Each end of a linear axis bed has to be closed by a plate that also takes the end stop's blow: 7 kg at 0.5 m/s, about 600 N outward, through a post with an M4 thread on the centre line at height 28. Heights are from the rail face. The bed's end is 104 wide, from -10 to 13, with M4 threads at height -2, 18 either side of the middle. The plate stands in a 60 mm wide slot in the machine's top sheet, whose surface is at 13 and which leaves 6.5 mm beyond the bed's end. A sheet cover, 97 mm wide inside with its ceiling at 43.5, closes over the plate and needs an M3 hold in each side at height 37, 3 mm outside the bed's end. The plate is seen, touched and splashed with glue; 240 a year.

The blow decides the thickness. 600 N acting 30 mm above the bed screws bends the plate with 18 N m. Beside the two screw holes and their countersinks about 40 mm of the neck's width is left, so 6 mm of thickness gives 75 MPa, safe in 6061-T6. It also fits the 6.5 mm available.

The outline is a T. The 58 mm wide neck drops through the slot onto the bed's end. Above it the plate widens to 96.6 mm, to fill the cover with 0.2 mm each side. The shoulder lies at height 16, 3 mm clear of the top sheet.

Six millimetres also leaves 1.5 mm on each side of an M3 thread tapped into the edge, so the cover needs no brackets. The bed screws are countersunk. The plate is milled, tumbled and powder coated.

The part in FreeCAD (millimetres):

```python
"""Y end plate."""

import FreeCAD as App
import Part
from FreeCAD import Vector


def grid(us, vs):
    return [(u, v) for u in us for v in vs]


PITCH = {2.5: 0.45, 3: 0.5, 4: 0.7, 5: 0.8, 6: 1, 8: 1.25}
CLEAR = {2.5: 2.9, 3: 3.4, 4: 4.5, 5: 5.5, 6: 6.6, 8: 9}
SUNK_HEAD = {3: 6.72, 4: 8.96}  # ISO 10642
SHEET = 1.5  # the cover's thickness
PANEL = 2  # flat aluminium panels
BASE_Z = (15, 173)
DECK = BASE_Z[1] + PANEL
CROSS_Z = (110, 150)
TRACK_NECK = 30
BED_T = 10
RAIL_SEAT = CROSS_Z[1] + BED_T
END_T, END_SCREWS = 6, grid((-18, 18), [-2])
POST_AT = [(0, 28)]
COVER_HALF, COVER_W = 50, (30, 45)
COVER_SCREW_W = 37  # height of the screws in the cover's sides
WAYS = {"+X": (1, 0, 0), "-X": (-1, 0, 0), "+Y": (0, 1, 0), "-Y": (0, -1, 0), "+Z": (0, 0, 1), "-Z": (0, 0, -1)}


def on(way, level, points):
    """Spots on the face that looks along way; each point gives the two other coordinates, in the order x, y, z."""
    k = "XYZ".index(way[1])
    return [(Vector(*p[:k], level, *p[k:]), Vector(*WAYS[way])) for p in points]


def prism(corners, span):
    """Extrudes an outline with corners (y, z) or (y, z, radius) over a span of the X axis."""
    points = [Vector(span[0], c[0], c[1]) for c in corners]
    face = Part.Face(Part.makePolygon(points + points[:1]))
    shape = face.extrude(Vector(span[1] - span[0], 0, 0))
    middle = (span[0] + span[1]) / 2
    rounded = [c for c in corners if len(c) == 3]
    for radius in sorted({c[2] for c in rounded}):
        centres = [Vector(middle, c[0], c[1]) for c in rounded if c[2] == radius]
        edges = [e for e in shape.Edges if any(e.CenterOfMass.distanceToPoint(p) < 1e-3 for p in centres)]
        shape = shape.makeFillet(radius, edges)
    return shape


def mirrored(corners):
    """The corners of an outline from those of its right half."""
    return corners + [(-c[0], *c[1:]) for c in reversed(corners)]


def drill(shape, spots, d, deep):
    return shape.cut([Part.makeCylinder(d / 2, deep, point, normal * -1) for point, normal in spots])


def clear(shape, spots, m, deep):
    """Clearance holes for screws."""
    return drill(shape, spots, CLEAR[m], deep)


def countersink(shape, spots, m, deep):
    shape = drill(shape, spots, CLEAR[m], deep)
    head = SUNK_HEAD[m] / 2
    return shape.cut([Part.makeCone(head, 1, head - 1, point, normal * -1) for point, normal in spots])


def tap(shape, spots, m, deep):
    """Blind tapped holes, drilled three pitches deeper."""
    shape = drill(shape, spots, m, deep)
    return drill(shape, spots, round(m - PITCH[m], 1), deep + 3 * PITCH[m])


neck, wing, shoulder, top = TRACK_NECK - 1, COVER_HALF - SHEET - 0.2, DECK + 1 - RAIL_SEAT, COVER_W[1] - SHEET
plate = prism(mirrored([(neck, -BED_T - 2, 2), (neck, shoulder, 1.6), (wing, shoulder), (wing, top, 2)]), (0, END_T))
plate = countersink(plate, on("+X", END_T, END_SCREWS), 4, END_T)
plate = clear(plate, on("+X", END_T, POST_AT), 4, END_T)
plate = tap(plate, on("-Y", -wing, [(END_T / 2, COVER_SCREW_W)]) + on("+Y", wing, [(END_T / 2, COVER_SCREW_W)]), 3, 8)

result = plate
Part.show(result)
```
